The tool on a lifting arm swivels on a vertical shaft, and its air tubes would be wound up without an end stop. Your part is the fixed half, on the side of the bearing boss.

Datum is the shaft's axis at the boss's underside. The boss is 76 across and 76 high. The turning half is a tongue below it, 12 wide, from 9 to 19 down, reaching a radius of 54. Everything else that turns there stays within a radius of 37, except a small ear above the tongue, no wider than it.

The operator may push 200 N at a lever of 1.05 m. The tool needs at least 145° each way. Keep within a radius of 70. Quantity: 60 a year, one per machine.

The stop must hang far enough below the boss to meet the tongue, yet be thin enough not to cost swivel angle. A flat plate standing radially does this: 12 thick, 20 deep and 44 high.

The upper 25 lies against the boss for the weld, and the lower 19 hangs down to the tongue's lower face. It starts at the boss's radius of 38, so it clears the other turning pieces by 1 and overlaps the tongue by 16.

The push gives 210 N m. The tongue arrives aslant and meets the plate's inner edge, at a radius of 38.5, with 5.5 kN. That acts 14 below the boss on a section 20 x 12: 77 N m / 480 mm³ = 160 MPa. It also acts 10 inside the section's middle, and this twist of 55 N m adds 81 MPa of shear. Together they come to 213 MPa, which S355 carries, as it yields at 355.

With 12 for the tongue and 12 for the plate, about 162° remains each way. The plate is laser-cut, with its two outer corners rounded by 3, and painted with the arm.

The part in FreeCAD (millimetres):

```python
"""Swivel stop, drawn lying flat: x runs outward from the boss's radius of 38, y up from 19 below the boss's underside, and z through the thickness."""

import FreeCAD as App
import Part
from FreeCAD import Vector

SWIVEL_STOP, SWIVEL_STOP_T = (20, 44), 12  # a plate on the boss meets the turning tongue; the operator's push loads them with 210 N m

reach, height = SWIVEL_STOP
stop = Part.makeBox(reach, height, SWIVEL_STOP_T)
outer_corners = [
    e for e in stop.Edges
    if abs(e.BoundBox.XMin - reach) < 1e-4 and e.BoundBox.ZLength > SWIVEL_STOP_T / 2
]
stop = stop.makeFillet(3, outer_corners)

result = stop
Part.show(result)
```
